Three status lights sit on a circuit board inside a gauge, and each needs its light brought to the outer face of the cap. 12,000 pieces a year are needed, three per gauge.

Take the cap's underside as the datum:
- The cap is 1.6 mm thick there, with a Ø3 hole. The outer end should be flush with the cap's face.
- The board's surface lies 6.7 mm below the datum. Keep the lowest 1.5 mm free for the lamp.
- The piece is fitted from inside, before the cap goes on, and must not pass out through the hole.
- Pressing keys and lamps sit 8.25 mm apart in the same row, so keep within Ø6.
- Indoor use, 5 to 50 °C.

Clear polycarbonate carries the light and moulds in quantity; a polished mould gives clear end faces without later work.

The upper end is Ø2.8 × 1.6, so it fills the cap's thickness and ends flush. In the Ø3 hole it leaves 0.1 mm all round for a clear adhesive.

A Ø4.5 × 1 collar rests against the cap's underside. It sets the depth, stops the piece from passing outward and gives the adhesive a shoulder. The mould parts and is gated at this collar, which keeps the gate mark off both optical faces.

Below, the stem reaches 4.8 mm down and ends 1.9 mm above the board, close to the lamp but clear of it. It tapers by 1° a side so that it leaves the mould easily.

The model, in OpenSCAD:

```openscad
// Light pipe.

$fn = 96;

CAP_WALL = 1.6;
DRAFT = 1;
PIPE_D = 2.8;
PIPE_COLLAR_D = 4.5;
PIPE_COLLAR_H = 1;
PIPE_DROP = 4.8;
eps = 0.01;

module pipe() {
    translate([0, 0, -eps])
        cylinder(h = CAP_WALL + eps, d = PIPE_D);
    translate([0, 0, -PIPE_COLLAR_H])
        cylinder(h = PIPE_COLLAR_H, d = PIPE_COLLAR_D);
    translate([0, 0, -PIPE_DROP])
        cylinder(h = PIPE_DROP, r1 = PIPE_D / 2 - PIPE_DROP * tan(DRAFT), r2 = PIPE_D / 2);
}

pipe();
```
